- Needed: 6,000 a year, two for each bait boat.
- Job: turn a plastic propeller with its shaft, take the clamping force of its nut, and pass its thrust to a bush.
- Datum: the fore face of the propeller's hub; positions run forward.
- Hub: 9.4 mm across at this face, with a slot right across it, 2.6 wide and 2.5 deep.
- Shaft: 3.95 mm, with a cross hole at 2.4 mm for a coiled spring pin of 1.5 x 8.
- Bush: its plastic flange, 12 mm across, faces the part at 5.0 mm. The part rubs on it when the boat goes ahead.
- Loads: 0.05 N m at most, 4.5 N of thrust, and about 600 N from the nut.
- Always in lake water when in use.

Two driving faces, a flat seat and a bore, 6,000 times a year, suit pressing and sintering; a turned collar would need its dogs milled one by one. Stainless powder stands the water.

The collar is 9.4 mm across, like the hub's end, and 4.8 mm long, which leaves 0.2 mm to the bush. Its two dogs are 2.4 mm wide and 2 mm high. They have 0.1 mm of play on each side in the slot and stay 0.5 mm off its floor, so the nut's force goes through the flat face. At a mean radius of 3.4 mm each dog pushes with 7.4 N, or 1.4 N/mm² on the plastic.

The cross hole is drilled after sintering, since a press cannot form it. The pin ends 0.7 mm inside the rim. The nut's 600 N bears on 1.5 x 3.9 mm of the collar, about 103 N/mm².

The part in build123d (millimetres):

```python
"""Drive dog. Collar that is pinned to the shaft; the propeller's hub seats on z = 0."""

from build123d import *

PROP_Y = 47
HUB_L = 22
HUB_BORE = 4.1
DOG_D = 9.4
DOG_L = 4.8
DOG = (2.4, 2)
DRIVE_PIN, DOG_Y = (1.5, 8), PROP_Y + HUB_L  # a spring pin goes through collar and shaft
DRIVE_PIN_Y = DOG_Y + DOG_L / 2
ON_BASE = (Align.CENTER, Align.CENTER, Align.MIN)


def sleeve(bore, outside, length, inner=0.0, outer=0.0):
    """A plain ring that stands on z = 0, with chamfers inside and outside."""
    with BuildPart() as ring:
        Cylinder(outside / 2, length, align=ON_BASE)
        Hole(bore / 2)
        for d, size in ((bore, inner), (outside, outer)):
            if size:
                chamfer([e for e in ring.edges().filter_by(GeomType.CIRCLE) if abs(e.radius - d / 2) < 1e-3], size)
    return ring.part


def dog_ring(z0, z1):
    return sleeve(HUB_BORE, DOG_D, z1 - z0).moved(Pos(0, 0, z0))


with BuildPart() as dog:
    add(dog_ring(-DOG[1], 0))
    Box(2 * DOG_D, DOG[0], 2 * DOG[1], mode=Mode.INTERSECT)
    add(dog_ring(0, DOG_L))
    with Locations(Location((0, 0, DRIVE_PIN_Y - DOG_Y), (0, 90, 0))):
        Cylinder(DRIVE_PIN[0] / 2, 2 * DOG_D, mode=Mode.SUBTRACT)

result = dog.part
```
